This right half of a companion puppy's torso closes over drives already laid in the left half and carries two legs. From the floor under the neck (x left, y rearward, z up; parting x=0; room to x=−60) it meets the left half's lip (1.1×2 mm, 1.4 deep) and six 2.6 mm screws at y,z (80,148) (125,143) (20,47) (66,44) (219,100) (215,72); 6.2 mm leg bosses, turned 10° rearward at (−46.8,37,110) (−47.6,56.5,108) (−45.4,64.2,68) (−43.6,31.4,68) and 8° at (−45.9,151.4,118) (−43.6,197.5,118) (−45.6,193.8,85) (−46.8,157.6,85); 6.1 mm gearbox sockets, x=−35.4, at (30.2,87.6) (61.1,95.8); pitched 15°, 7 mm tail hubs at (165.8,134.2) (194.7,142), a 12×10 mm motor from (179.2,117.1), a 40 mm speaker at (−6.6,83.9); 12×2 mm battery-box tabs at (108,72.5) (175,72.5); three 2.2 mm cords at (58,57.5); and openings for neck, cells (y 79–213, to x=−31.8) and tail. Loads: 100 N on the back, 67 N on a paw; 100,000 yearly, tools without slides.

Everything inside is laid into the other half first, so this piece can be a cover that closes sideways. I mould it in ABS with a 2.5 mm wall and pull it along x. Neck, cell and tail openings and the speaker's slots all run into the parting, so no slide is needed.

Ribs from the wall carry the second half of each seat: tail bearings, motor cradle, a step for the speaker's rim, open to the rear, and a slot that guides the cords but doesn't clamp them. Two pegs enter the gearbox, and two slotted blocks hold the battery box's tabs. A bulkhead rib stiffens the back.

The six screws sit in wells 5.4 mm wide whose floors are 2.2 mm thick at the parting, so 10 mm screws reach well into the left half. A rebate takes its lip.

Each leg boss sits in a shallow cup with a 3 mm seat behind it. A paw pulled at the floor loads a hind screw with 67 × 118/33/2 = 120 N, about 12 MPa under its 4.9 mm head.

The model, in build123d:

```python
"""Torso right. A plain cover: nothing in it has a lead."""

import math
from bisect import bisect
from functools import cache
from itertools import accumulate
from build123d import *

PIVOT_Z = 154  # height of the neck's frame over the origin
LEAN = 15
NECK = Pos(0, 0, PIVOT_Z) * Rot(LEAN, 0, 0)  # the neck's frame: y runs rearward and 15 degrees up, along the tail hubs; z leans forward as much
DRAFT, LONG_DRAFT = 1, 0.6  # of moulded faces; of deep ribs and bores
FAR = 300
TORSO = ((-26, 94), (-20, 123, -20, 66, 27, 2.1), (1, 153, 1, 40, 45, 2.3), (32, 170, 32, 27, 52, 2.4), (66, 169, 66, 27, 53, 2.6), (102, 161, 102, 30, 53, 2.9),
         (140, 157, 140, 30, 52, 3.1), (176, 155, 176, 30, 52, 3.1), (208, 148, 214, 31, 47, 3.1), (230, 123, 232, 56, 29, 2.2), (236, 92))
FORE_AT, FORE_SPLAY = (46, 44), 10
HIND_AT, HIND_SPLAY = (63, 172), 8
PLAY = 0.25  # of a moulded journal, on the diameter
CLEAR = 2.9
BOSS = 6.2
BOSS_CORE = 3.2
WELL, WELL_BOSS, WELL_FLOOR = 5.4, 8.6, 2.2  # a deep seat for a screw's head
GEARMOTOR = (12, 10, 9, 15)
SPEAKER_D = 40
SPEAKER_OPEN = 34.8
HARNESS = 2.2
SHELL, WALL, SHELL_DRAFT = 3.8, 2.5, 0.026  # the shells lie this deep under the fur
LIP_HIGH = 2
SHELL_NECK = ((-70, 96), (-15, 109), (1, 117), (22, 128), (41, 142), (54, 158), (59, 190), (-70, 190))
TORSO_SCREWS = ((80, 148), (125, 143), (20, 47), (66, 44), (219, 100), (215, 72))
FORE_SCREWS = ((-7, 110, -0.4), (12, 108, 3.7), (20, 68, 2.9), (-12, 68, -4.6))  # y, z and the seat's x, in the leg
HIND_SCREWS = ((-18, 118, -19.8), (28, 118, -15.7), (24, 85, -14.2), (-12, 85, -18))
LEG_SEAT = 3
LEG_SOCKET = 1.2
SPEAKER_AT, BAFFLE, GRILLE = (-24.5, -66), (-26.5, -23), (13, 2.5, 6, 5)  # y, z in the neck's frame; slots: half length, width, pitch, count
BULKHEAD = (60, 61.6, -43)  # y, y and lower edge in the neck's frame: it stiffens the back and shuts the torso off behind the neck
HARNESS_GRIP = (58, 57.5)  # y, z: the two halves close round the harnesses here
BAY_ROOF = 71.5
BAY_WALL = 2
BAY_SIDE = 31.4
BAY_TABS = (108, 175)
BAY_TAB = (12, 38)
BELLY = (31.8, 79, 213)  # the opening in the torso
SPLIT = -72
CASE = ((-24, -15.5), (26, -15.5), (35, 2), (35, 53), (-33, 53), (-33, 2))  # inside
CASE_WALL = 2.4
CASE_PEGS, CASE_PEG = (12, 44), 6
HUB = 7
TAIL_AT = (0, 194, -62)
LEVER_RIBS = (155, 185)
LEVER_REACH = 20
CRANK_Y = 156
CRANK_HUB = 6
TAIL_MOTOR_AT = (0, CRANK_Y + CRANK_HUB + 1.6, TAIL_AT[2] - LEVER_REACH)
TAIL_NOTCH = (-7, 20, -5, 20)
TAIL_ROOT = NECK * Pos(TAIL_AT)


def point(axis, u, v, h):
    """The point at h along an axis and at u, v across it (x: y, z; y: x, z; z: x, y)."""
    return Vector({"x": (h, u, v), "y": (u, h, v), "z": (u, v, h)}[axis])


def slope(angle):
    return math.tan(math.radians(angle))


def rect(u0, u1, v0, v1):
    return (u0, v0), (u1, v0), (u1, v1), (u0, v1)


def about(at, wide, high):
    return rect(at[0] - wide / 2, at[0] + wide / 2, at[1] - high / 2, at[1] + high / 2)


def grown(outline, by):
    """An outline moved outward all round."""
    corners = [complex(*p) for p in outline]
    way = math.copysign(1, sum((a.conjugate() * b).imag for a, b in zip(corners, corners[1:] + corners[:1])))
    out = []
    for a, b, c in zip(corners[-1:] + corners, corners, corners[1:] + corners[:1]):
        m, n = (-1j * way * (q - p) / abs(q - p) for p, q in ((a, b), (b, c)))
        moved = b + by * (m + n) / (1 + (m * n.conjugate()).real)
        out.append((moved.real, moved.imag))
    return out


def boss(axis, at, d, tip, root, draft=DRAFT):
    """A boss, pin or hole along an axis: d across at its tip, and growing toward its root by the draft."""
    plane, long = Plane(point(axis, *at, tip), z_dir=point(axis, 0, 0, root - tip)), abs(root - tip)
    return Solid.make_cone(d / 2, d / 2 + long * slope(draft), long, plane) if draft else Solid.make_cylinder(d / 2, long, plane)


def pad(axis, outline, tip, root, draft=DRAFT, r=0):
    """A plate, rib or pocket along an axis: the outline at its tip, with corners of radius r, growing toward its root by the draft."""
    def rim(h, by):
        face = Face(Wire.make_polygon([point(axis, *p, h) for p in grown(outline, by)]))
        return face.fillet_2d(r, face.vertices()) if r else face

    if not draft:
        return Solid.extrude(rim(tip, 0), point(axis, 0, 0, root - tip))
    return Solid.make_loft([rim(tip, 0).outer_wire(), rim(root, abs(root - tip) * slope(draft)).outer_wire()], ruled=True)


def facing(axis, at, h, way):
    """The place at h along an axis, with its z that way."""
    return Plane(point(axis, *at, h), z_dir=point(axis, 0, 0, way)).location


def closed_spline(values):
    """A smooth closed curve through tuples of numbers, one step apart."""
    n, ctrl = len(values), list(values)
    for _ in range(30):
        ctrl = [tuple((6 * v - a - b) / 4 for v, a, b in zip(values[k], ctrl[k - 1], ctrl[(k + 1) % n])) for k in range(n)]

    def at(u):
        k, t = math.floor(u), u % 1
        weights = ((1 - t) ** 3, 3 * t**3 - 6 * t * t + 4, -3 * t**3 + 3 * t * t + 3 * t + 1, t**3)
        return [sum(w * ctrl[(k + i - 1) % n][j] for i, w in enumerate(weights)) / 6 for j in range(len(values[0]))]

    return at


def normal_of(surface, u, v):
    a = [p - q for p, q in zip(surface(u + 0.004, v), surface(u - 0.004, v))]
    b = [p - q for p, q in zip(surface(u, v + 0.004), surface(u, v - 0.004))]
    n = [a[2] * b[1] - a[1] * b[2], a[0] * b[2] - a[2] * b[0], a[1] * b[0] - a[0] * b[1]]
    return [c / math.hypot(*n) for c in n]


@cache
def surface_of(rows, swells):
    """The point at row u and angle v of a sculpted body."""
    mids = rows[1:-1]
    curve = cache(closed_spline([(*rows[0], 0, 2), *((r[0], r[1], r[4], r[5]) for r in mids), (*rows[-1], 0, 2), *((r[2], r[3], -r[4], r[5]) for r in mids[::-1])]))

    def plain(u, v):
        (ya, za, half, n), (yb, zb, _, _) = curve(u), curve(-u)
        c, s, n = math.cos(v), math.sin(v), max(n, 2)
        r = (abs(c) ** n + abs(s) ** n) ** (-1 / n)
        return [half * r * s, (ya + yb) / 2 + (ya - yb) / 2 * r * c, (za + zb) / 2 + (za - zb) / 2 * r * c]

    def swollen(u, v):
        p = plain(u, v)
        rise = sum(h * math.exp(-(((p[0] - side * x) / a) ** 2 + ((p[1] - y) / b) ** 2 + ((p[2] - z) / c) ** 2)) for x, y, z, a, b, c, h in swells for side in ((1, -1) if x else (1,)))
        return [a + rise * b for a, b in zip(p, normal_of(plain, u, v))]

    return cache(swollen if swells else plain)


def sections(rows, depth, swells, draft, along, angles):
    """Both tips of a sculpted body and the points of its sections, depth below its surface. draft (per x, per y, y of the parting) sinks them further away from a mould's parting."""
    surface, last, quarter = surface_of(rows, swells), len(rows) - 1, math.pi / 2

    def under(u, v):
        p = surface(u, v)
        sunk = depth + draft[0] * abs(p[0]) + draft[1] * (p[1] - draft[2])
        return Vector(*(a - sunk * n for a, n in zip(p, normal_of(surface, u, v))))

    fine = [0.01 + (last - 0.02) * k / 100 for k in range(101)]
    marks = [[(surface(u, v), normal_of(surface, u, v)) for v in (0, quarter, 2 * quarter)] for u in fine]
    run = [0, *accumulate(sum(math.dist(p, q) + 20 * math.dist(m, n) for (p, m), (q, n) in zip(a, b)) for a, b in zip(marks, marks[1:]))]  # sections lie closer where it curves
    spots = [(bisect(run, s := run[-1] * k / along) - 1, s) for k in range(1, along)]
    stations = [fine[i] + (fine[i + 1] - fine[i]) * (s - run[i]) / (run[i + 1] - run[i]) for i, s in spots]
    first, end = ((under(u, quarter) + under(u, -quarter)) / 2 for u in (fine[0], fine[-1]))
    return first, [[under(u, math.radians(v)) for v in angles] for u in stations], end


@cache
def sculpt(rows, depth=0, swells=(), half=False, draft=(0, 0, 0), along=40, around=18):
    """A symmetric body as a solid, or its +x half."""
    first, grid, end = sections(rows, depth, swells, draft, along, [180 * k / around for k in range(around + 1)])
    side = Face.make_surface_from_array_of_points([[first] * (around + 1), *grid, [end] * (around + 1)], tol=0.03, min_deg=3, max_deg=3)
    body = Solid(Shell([side, Face(Wire([e for e in side.edges() if e.length > 1])) if half else side.mirror(Plane.YZ)]))
    return body if body.volume > 0 else Solid(body.wrapped.Reversed())


def beyond(axis, h, way=1):
    """All that lies on that side of h."""
    return pad(axis, rect(-FAR, FAR, -FAR, FAR), h, h + way * FAR, 0)


def torso_body(depth):
    """The +x half of the torso, depth under the outside of its shells."""
    return sculpt(TORSO, SHELL + depth, half=True, draft=(SHELL_DRAFT, 0, 0), along=48, around=24)


def torso_notches():
    """The openings in a torso half; all are open toward the parting."""
    reach, wide, pitch, count = GRILLE
    slots = [NECK * pad("x", about((BAFFLE[0] - 14, SPEAKER_AT[1] + pitch * (k - count // 2)), 24, wide), reach, -3) for k in range(count)]
    return [pad("x", SHELL_NECK, 60, -3), pad("x", rect(*BELLY[1:], 20, 55), BELLY[0], -3), TAIL_ROOT * pad("x", rect(*TAIL_NOTCH), 6, -3), *slots]


def well_holes(axis, at, mouth, end):
    """A screw's clearance hole, and the deep seat for its head."""
    floor = mouth + math.copysign(WELL_FLOOR, end - mouth)
    return [boss(axis, at, CLEAR, mouth, floor, 0), boss(axis, at, WELL, floor, end)]


def leg_seats(side=1):
    """Where the legs' screws pass through the torso: z points out."""
    turned = lambda at, splay: Pos(side * at[0], at[1], 0) * Rot(0, 0, side * splay)
    return [turned(at, splay) * facing("x", (y, z), side * x, side) for at, splay, screws in ((FORE_AT, FORE_SPLAY, FORE_SCREWS), (HIND_AT, HIND_SPLAY, HIND_SCREWS)) for y, z, x in screws]


def torso_rim(depth):
    return torso_body(depth).faces().filter_by(GeomType.PLANE)[0]


def torso_rebate(more=0):
    return Solid.extrude(torso_rim(1.2 - more).cut(torso_rim(WALL + 0.3)), (LIP_HIGH + 0.2 + more, 0, 0))


def leg_recesses():
    """At each leg screw: the cup for the leg's boss outside, and the flat for the screw's head inside."""
    return [seat * boss("z", (0, 0), BOSS + 0.1, 0, 4, 20) for seat in leg_seats()], [seat * boss("z", (0, 0), 6.5, -LEG_SEAT, -LEG_SEAT - 4, 20) for seat in leg_seats()]


def torso_half(side, ribs, holes):
    """A torso half, built at +x, with what both have. ribs grow from its wall."""
    case_side = (max if side > 0 else min)(x for x, _ in CASE) * side + CASE_WALL
    z, (_, motor_y, motor_z), (wide, flats, gears, can) = TAIL_AT[2], TAIL_MOTOR_AT, GEARMOTOR
    gearbox = pad("y", about((0, motor_z), flats + 0.1, wide + 0.1), motor_y - 0.05, motor_y + gears + can, 0)
    shared = [NECK * pad("x", rect(*BAFFLE, -120, -20), 0, 60, 0.5), NECK * pad("x", rect(*BULKHEAD, 20), 0, 60, LONG_DRAFT),
              pad("x", about(HARNESS_GRIP, 1.6, 10), 0, 60, LONG_DRAFT).cut(pad("x", about(HARNESS_GRIP, 4, HARNESS + 0.1), 1.5 * HARNESS + 0.1, -1)),
              *(NECK * pad("x", rect(rib - 1, rib + 1, z - 8, z + 30), 0, 60, LONG_DRAFT) for rib in LEVER_RIBS),
              *(NECK * pad("x", about((at, motor_z), thick, wide + 6), 0, 60, 0.5) for at, thick in ((motor_y + 0.1, 2.4), (motor_y + gears + 0.9, 1.6))),  # the tail motor's cradle
              *(NECK * boss("x", (peg, SPLIT), CASE_PEG + 2.4, case_side, 60) for peg in CASE_PEGS), *(NECK * boss("x", (peg, SPLIT), CASE_PEG - 0.2, case_side - CASE_WALL, case_side) for peg in CASE_PEGS),
              *(pad("x", about((tab, BAY_ROOF + BAY_WALL / 2), BAY_TAB[0] + 4, BAY_WALL + 4), BAY_SIDE + 0.2, 60) for tab in BAY_TABS)]
    seats = [NECK * boss("y", (0, SPEAKER_AT[1]), SPEAKER_OPEN, BAFFLE[0] - 1, SPEAKER_AT[0], 0), NECK * boss("y", (0, SPEAKER_AT[1]), SPEAKER_D + 0.2, SPEAKER_AT[0], BAFFLE[1] + 1, 0),
             *(NECK * boss("y", (0, z), HUB + PLAY, rib - 2, rib + 3, 0) for rib in LEVER_RIBS),
             NECK * (gearbox & beyond("y", motor_y + gears + 0.05, -1)), NECK * (gearbox & boss("y", (0, motor_z), wide + 0.1, motor_y, FAR, 0)), NECK * boss("y", (0, motor_z), 4.4, motor_y - 2, motor_y, 0),
             *(NECK * boss("x", (peg, SPLIT), BOSS_CORE, case_side - CASE_WALL, 60) for peg in CASE_PEGS),
             *(pad("x", about((tab, BAY_ROOF + BAY_WALL / 2), BAY_TAB[0] + 0.1, BAY_WALL + 0.1), BAY_TAB[1] + 3, BAY_SIDE) for tab in BAY_TABS)]
    spots = [(seat, *(seat * Pos(0, 0, -LEG_SEAT / 2)).position) for seat in leg_seats()]
    cups, lands = leg_recesses()
    with BuildPart() as half:
        add(torso_body(0))
        add([boss("x", (y, z), 9.5, x + 5, x - 6, 5) & seat * beyond("z", LEG_SOCKET, -1) for seat, x, y, z in spots])
        add(torso_body(WALL).cut(*shared, *ribs, *(boss("x", (y, z), 8.5, x - 4, x + 6, 5) & seat * beyond("z", -LEG_SEAT) for seat, x, y, z in spots)), mode=Mode.SUBTRACT)
        add([*cups, *lands], mode=Mode.SUBTRACT)
        add([boss("x", (y, z), CLEAR + 0.4, x - 3, x + 3, 0) for _, x, y, z in spots], mode=Mode.SUBTRACT)
        if side > 0:  # the lip, and its rebate
            extrude(torso_rim(1.4).cut(torso_rim(WALL)), LIP_HIGH, dir=(-1, 0, 0))
        else:
            add(torso_rebate(), mode=Mode.SUBTRACT)
        add([*torso_notches(), *seats], mode=Mode.SUBTRACT)
        add(holes, mode=Mode.SUBTRACT)
    return half.part


piece = torso_half(-1, [boss("x", at, WELL_BOSS, 0, 60) for at in TORSO_SCREWS], [hole for at in TORSO_SCREWS for hole in well_holes("x", at, 0, 60)])

with BuildPart() as right:
    add(piece.mirror(Plane.YZ))

result = right.part
```
